The lifting beam of a manipulator has two equal side plates, their outer faces 110 mm apart, joined by strips. Design one. Datum: beam pivot; x along the beam, z up.

- (0, 0): a welded-in pivot boss, 50 mm across.
- (711, −175): 30 mm pin of the lift cylinder, which pushes with up to 25 kN on both plates together, nearly along the beam.
- (1300, 0): 30 mm pin of the gripper's head, 3.2 kN down with a door.
- A tie rod swings above; stay within 84 mm over the line from pivot to head pin.
- At both ends of the lift the cylinder's body lies parallel to the beam; up to x = 540 stay within 63 mm below that line.
- Pins must line up across both plates. Hands touch the edges. 24 a year.

Three pins and two no-go zones draw most of the outline. The lower edge stays 45 to 55 mm below the pivot line until the cylinder's body has ended, then drops in a hollow curve to a lug round the cylinder's pin. The upper edge rises gently to 68 mm near the lug, where the bending is greatest, and falls again toward the head.

There the door gives 3.2 kN × 0.589 m = 1.9 kNm. At x = 600 the plate is about 119 mm deep, and two plates of 6.35 mm alone would carry that at 63 MPa, before the strips help. The cylinder's pin presses on each plate with 12.5 kN / (30 × 6.35 mm) = 66 MPa.

S355 plate is laser-cut, with curves instead of corners beside the lug. The boss has a 50.4 mm hole. Both 30 mm holes are drilled through the welded pair, so they line up. Edges are broken 0.4 mm for the hands.

The part in build123d (millimetres):

```python
"""Beam side, drawn lying flat: y here is the brief's z, and the thickness runs along z."""

import math
from functools import cache
from build123d import *

def polar(radius, degrees):
    return radius * math.cos(math.radians(degrees)), radius * math.sin(math.radians(degrees))


T6 = 6.35
EDGE_BREAK = 0.4  # on the long cut edges of plates that a hand meets; small plates are tumbled, and all other cut edges are brushed by hand before coating
WELD_PLAY = 0.4  # round a boss or sleeve in its plate
PIN = 30
BOSS_D = 50
BEAM_L = 1300
ROD_PIN = (711, -175)
BEAM_SIDE = [(0, 0, 45), (600, -110, -55), (*ROD_PIN, 48), (870, -185, -105), (BEAM_L, 0, 48), (760, -1932, 2000)]


def joined(arcs):
    """The face inside arcs (start, middle, end) and the lines between them."""
    edges = []
    for (start, middle, end), after in zip(arcs, arcs[1:] + arcs[:1]):
        if (end - start).length > 1e-6:
            edges.append(Edge.make_three_point_arc(start, middle, end))
        if (after[0] - end).length > 1e-6:
            edges.append(Edge.make_line(end, after[0]))
    face = Face(Wire(edges))
    return face if face.normal_at().Z > 0 else -face


def belt(wheels):
    """The outline that a belt takes, anticlockwise, round circles (x, y, radius); a negative radius is a hollow."""
    ways = [math.degrees(math.atan2(b[1] - a[1], b[0] - a[0]) - math.asin((b[2] - a[2]) / math.dist(a[:2], b[:2]))) for a, b in zip(wheels, wheels[1:] + wheels[:1])]
    arcs = []
    for (x, y, radius), before, after in zip(wheels, ways[-1:] + ways, ways):
        wrap = (after - before) % 360 if radius > 0 else -((before - after) % 360)
        arcs.append(tuple(Vector(x, y) + Vector(*polar(radius, before + wrap * share - 90)) for share in (0, 0.5, 1)))
    return joined(arcs)


def holes(points, diameter, z=0):
    with Locations(*[(x, y, z) for x, y in points]):
        Hole(diameter / 2)


def break_edges(plate, levels):
    """Chamfers all that is cut so far, on the faces at those heights."""
    chamfer([edge for z in levels for edge in plate.edges().filter_by_position(Axis.Z, z - 0.01, z + 0.01)], EDGE_BREAK)


@cache
def make_beam_side():
    with BuildPart() as side:
        extrude(belt(BEAM_SIDE), T6)
        break_edges(side, (0, T6))
        Hole((BOSS_D + WELD_PLAY) / 2)
        holes([ROD_PIN, (BEAM_L, 0)], PIN)
    return side.part


result = make_beam_side()
```
